Pin for the base of a hydraulic cylinder that swings on it with every grip, in a log grapple. 150 a year.

All sizes are from the cylinder's middle plane. The cylinder's eye is 158 mm wide, with a 50 mm bronze bush, 60 mm long, at each end. It hangs between two 12 mm plates, whose inner faces are at ±81 mm and whose 50 mm bores carry the pin. On one plate's outer face sits a horseshoe 6 mm thick, with a slot 64.8 mm across and a 36.8 mm radius at its closed end, to stop the pin turning. The other plate's outer face is plain.

The push is 159 kN in work and 223 kN when the relief valve opens. The plates must not be squeezed together. A dealer must be able to draw the pin out from the horseshoe's side.

Bending sizes it. Half of 223 kN acts at each bush's middle, 38 mm from the plate's middle, which makes 4.2 kNm. On a 50 mm pin that is about 345 MPa. I use 42CrMo4, turned, with the shank induction-hardened and ground for the bushes.

The head is 72 mm in diameter and 10 mm high, with flats milled to 64 mm for the horseshoe. The flats are no help in pulling the pin, for they run along it and only 4 mm of them stand out of the horseshoe. With the nut and washer off, a soft drift on the threaded end drives it out on the horseshoe's side.

At the far end the shank stops at a shoulder, followed by 20 mm of M40 × 1.5 for a washer and a self-locking nut. Head and shoulder are 187 mm apart, for 186 mm over the plates. The nut pulls up on the shoulder and leaves the plates 1 mm of play. Undercuts with 0.8 mm radii behind the head and the thread give the grinding wheel and the threading tool a run-out.

The part in CadQuery (millimetres):

```python
"""Base pin."""

import cadquery as cq

LEVER_T = 12
LEVER_IN_Y = 81
LEVER_D = 50
PIN_PLAY = 0.05
HEAD_D, HEAD_FLATS, HEAD_H = 72, 64, 10
PIN_THREAD = 40
PIN_THREAD_L = 20
PIN_FLOAT = 1
PIN_RELIEF_W, PIN_RELIEF_D, PIN_RELIEF_R, PIN_NECK = 4, 37.6, 0.8, 0.8  # undercuts
BASE_GRIP = 2 * (LEVER_IN_Y + LEVER_T) + PIN_FLOAT


def head_outside(d):
    """From the end of the ground shank up to the top of the head, whose underside is z = 0."""
    r, head = (d - PIN_PLAY) / 2, HEAD_D / 2
    return [(r, -PIN_RELIEF_W), (r - PIN_NECK, -PIN_RELIEF_W / 2), (r - PIN_NECK, 0), (head, 0), (head, HEAD_H - 1), (head - 1, HEAD_H)]


def threaded_end(d, grip):
    r, end, thread, relief = (d - PIN_PLAY) / 2, -grip - PIN_THREAD_L, PIN_THREAD / 2, PIN_RELIEF_D / 2
    return [(thread - 1.5, end), (thread, end + 1.5), (thread, -grip - PIN_RELIEF_W), (relief, -grip - PIN_RELIEF_W / 2), (relief, -grip), (r - 1, -grip), (r, 1 - grip)]


d = LEVER_D
end = threaded_end(LEVER_D, BASE_GRIP)
floors = (PIN_RELIEF_D / 2, (d - PIN_PLAY) / 2 - PIN_NECK)

result = (
    cq.Workplane("XZ")
    .polyline([(0, end[0][1]), *end, *head_outside(d), (0, HEAD_H)])
    .close()
    .revolve(360, (0, 0), (0, 1))
    .edges("%CIRCLE")
    .filter(lambda edge: any(abs(edge.radius() - r) < 0.01 for r in floors))
    .fillet(PIN_RELIEF_R)
    .intersect(cq.Workplane("XY").box(2 * HEAD_D, HEAD_FLATS, -3 * end[0][1]))
)
```
